A servo winds a 0.5 mm line on a spool, and the line sometimes goes slack. This cover must keep the loose turns on the drum. Datum: the spool's axis, z; z = 0 on the servo's face.

- Spool: flanges 22 mm across, from z = 2 to 10.6. Screw heads within 10 mm of the axis stand up to z = 12.6.
- The line leaves towards +y at x = 10.25, anywhere from z = 4.6 to 8.6. It is already strung when the cover goes on along z.
- Frame: front face at z = 16, from y = 13.8 to 26, 34.5 mm wide. It has a round seat of 5.6 mm at (0, 18) and a slot of 5.6 × 6.2 mm, long in x, at (−13, 18). Both are 1.7 mm deep, with pilot holes for 2.9 mm screws.
- Three are needed, for use in dry rooms.

Slack turns can't climb over a flange if the gap beside it is thinner than the line. The bore is therefore 22.5 mm, which leaves 0.25 mm all round for a line of 0.5 mm.

That gap has to stay even, so two spigots place the guard and the screws only hold it. The one at (0, 18) centres it in the round seat. The other turns it true in the slot, which forgives a small error in their distance. Each is 5.5 mm across and 1.4 mm long, with a 3.4 mm screw hole through it. At 5.4 mm they would be too loose: 0.2 mm of play over the 13 mm between them would let the bore swing 18 × 0.2 / 13 = 0.28 mm sideways, which is more than the 0.25 mm gap, so it could rub on the flanges. The gap on the far side would then open to 0.5 mm, as wide as the line, and a slack turn could climb out there. At 5.5 mm the swing is half that, 0.14 mm, and the inner spigot can shift by 0.05 mm in its seat. The bore thus stays clear of the flanges, and the widest gap is at most 0.25 + 0.14 + 0.05 = 0.44 mm, thinner than the line. If the spigots print too tight for their seats, file them until they just go in.

A slot 1.2 mm wide, open at the servo's end, lets the guard slide on over the strung line, and its inner lip is cut back. The skirt stops 0.4 mm short of the servo, and the inside reaches z = 14.4, which clears the screw heads by 1.8 mm.

It is printed in PETG, lying on its front. The bore then stands upright and opens upwards, and needs no support.

The part in CadQuery (millimetres):

```python
"""Spool guard. In the servo's coordinates. It shuts the spool in, and runs closer to its flanges than the line is thick, so that slack turns stay on the drum."""

import cadquery as cq

CLEAR_D = 3.4
SERVO_WIDTH = 28.5
HORN_FACE = 2
SPOOL_CORE = 20
SPOOL_D = 22
SPOOL_BASE = 2.6
SPOOL_GROOVE = 4
LINE_D = 0.5
LINE_X, ANCHOR_Z = (SPOOL_CORE + LINE_D) / 2, HORN_FACE + SPOOL_BASE + SPOOL_GROOVE - LINE_D
FRAME_WALL = 3
FRAME_TOP = 26
FRAME_FRONT = 16
FRAME_HALF = SERVO_WIDTH / 2 + FRAME_WALL
GUARD_R, GUARD_WALL, GUARD_GAP, GUARD_SCREWS, GUARD_SPIGOT = 13.5, 2, 0.25, [(-13, 18), (0, 18)], (5.5, 1.4)  # the spigots have 0.1 of play in the frame's seats

skirt = 0.4
outline = (
    cq.Workplane("XY", origin=(0, 0, skirt))
    .moveTo(-GUARD_R, 0)
    .threePointArc((0, -GUARD_R), (GUARD_R, 0))
    .lineTo(GUARD_R, GUARD_R)
    .lineTo(-GUARD_R, GUARD_R)
    .close()
)
guard = outline.extrude(FRAME_FRONT + GUARD_WALL - skirt)
plate = (
    cq.Workplane("XY", origin=(0, GUARD_R - GUARD_WALL, FRAME_FRONT))
    .box(2 * FRAME_HALF, FRAME_TOP - GUARD_R + GUARD_WALL, GUARD_WALL, centered=(True, False, False))
    .edges("|Z")
    .fillet(GUARD_WALL)
)
guard = guard.union(plate)

# the inner spigot centres it, and the outer one clocks it
screws = cq.Workplane("XY", origin=(0, 0, FRAME_FRONT)).pushPoints(GUARD_SCREWS)
spigots = screws.circle(GUARD_SPIGOT[0] / 2).extrude(-GUARD_SPIGOT[1])
holes = screws.circle(CLEAR_D / 2).extrude(GUARD_WALL, both=True)
guard = guard.union(spigots).cut(holes)

bore, heads = SPOOL_D / 2 + GUARD_GAP, FRAME_FRONT - 1.6
cavity = (
    cq.Workplane("XZ")
    .polyline([(0, skirt), (bore + 0.4, skirt), (bore, skirt + 0.4), (bore, heads), (0, heads)])
    .close()
    .revolve(360, (0, 0, 0), (0, 1, 0))
)
guard = guard.cut(cavity)

# it goes on over the line
slot = cq.Workplane("XY", origin=(LINE_X, 0, 0)).box(1.2, GUARD_R, ANCHOR_Z + LINE_D, centered=(True, False, False))
lip = cq.Workplane("XY", origin=(LINE_X - 1.5, 0, 0)).box(1.5, GUARD_R / 2, ANCHOR_Z + LINE_D, centered=False)  # blunts the slot's inner lip
guard = guard.cut(slot).cut(lip)

result = guard
```
